Outermost section of a telescoping shaft; the handle is built on it.

- Datum: its mouth, z = 0. The rear end is at z = 151.5.
- Inside slides a 9 mm tube with a rear flare of 9.5 mm. Two sprung leaves on it stand 0.2 mm proud and press outward with up to 34 N each on a 9.6 mm bore. At full reach their front edges must be caught: 60 N.
- Shut, the two mouths are flush, and the inner tube has its full 9 mm only from z = 4.3 on. It must still be guided there.
- A plug fills z = 149.5 to 151.5: 9.5 mm across for 1.2 mm, then 9.1 mm. It must be held against 21 N from the front.
- A collar (10.2 mm bore) and a rubber grip (9.4 to 9.8 mm) go over it from z = 34.
- The tool's head lands on the mouth with 200 N.
- Oil and coolant; 200,000 a year.

The 9.6 mm bore and the collar's 10.2 mm bore suit a standard drawn tube of 10 mm with a 0.2 mm wall. Half-hard stainless steel 304 resists coolant and keeps its shape at that wall.

The mouth is necked by 0.25 mm a side to a 9.1 mm bore. That guides the 9 mm tube with 0.05 mm of radial play and leaves 0.15 mm of catch for the leaves. The neck is 4.5 mm long, so that it just reaches the inner tube's full diameter when shut. Its shoulder slopes at 45 degrees.

The same necking, 0.5 mm long, closes the rear end on the plug's 9.1 mm step. This is done once the plug is in.

The head's 200 N lands on a ring of π x 9.3 x 0.2 = 5.8 mm², or 34 MPa. The tube is cut to length and formed in dies with one wall thickness throughout, so no metal is removed and no second piece is needed to guide the inner tube or to catch its leaves.

The model, in CadQuery:

```python
"""Tube 10. Tube i from its mouth, of one wall throughout. The base tube's rear end is necked on the plug."""

from math import pi, sqrt, tan
import cadquery as cq

TUBE_D = (10, 9, 8, 7, 6, 5)
BASE_L, WALL = 151.5, 0.2
STEP = 0.6  # each neck reaches so much further back than the one inside it, so that the shut tubes stay in their guides
NECK_L, SWAGE, SWAGE_R = 0.7, 0.25, 0.4  # the mouth, necked at 45 degrees, guides the next tube and stops its leaves (NECK_L: the tip tube's)
FLARE_L = 0.5  # the rear end is necked over this length
BOSS_D = 5.8
BOSS_L = 0.8
MOVING = range(1, len(TUBE_D))
TIP = MOVING[-1]
LANDING = [BOSS_L if d - 2 * (WALL + SWAGE) < BOSS_D else 0 for d in TUBE_D]  # each mouth meets the boss on the tool's head or the face round it
NECK = [BOSS_L + NECK_L + (TIP - i) * STEP - landing for i, landing in enumerate(LANDING)]

i = 0

r, length = (TUBE_D[i] - WALL) / 2, BASE_L


def rod(offset):
    """Solid rod whose surface lies offset outside the middle of the tube's wall."""
    # the bends' centres and radii: hollow at the necks, crest at the full diameter
    hollow, crest = r - SWAGE + SWAGE_R, r - SWAGE_R
    hollow_r, crest_r = SWAGE_R - offset, SWAGE_R + offset
    hollow_45, crest_45 = hollow_r * sqrt(0.5), crest_r * sqrt(0.5)
    setback = SWAGE_R * tan(pi / 8)
    z1, z2 = NECK[i] - setback, NECK[i] + SWAGE + setback
    z3, z4 = length - FLARE_L - SWAGE - setback, length - FLARE_L + setback
    return (
        cq.Workplane("XZ")
        .moveTo(0, 0)
        .lineTo(hollow - hollow_r, 0)
        .lineTo(hollow - hollow_r, z1)
        .tangentArcPoint((hollow - hollow_45, z1 + hollow_45), relative=False)
        .lineTo(crest + crest_45, z2 - crest_45)
        .tangentArcPoint((crest + crest_r, z2), relative=False)
        .lineTo(crest + crest_r, z3)
        .tangentArcPoint((crest + crest_45, z3 + crest_45), relative=False)
        .lineTo(hollow - hollow_45, z4 - hollow_45)
        .tangentArcPoint((hollow - hollow_r, z4), relative=False)
        .lineTo(hollow - hollow_r, length)
        .lineTo(0, length)
        .close()
        .revolve(360, (0, 0, 0), (0, 1, 0))
    )


tube = rod(WALL / 2).cut(rod(-WALL / 2))

result = tube
```
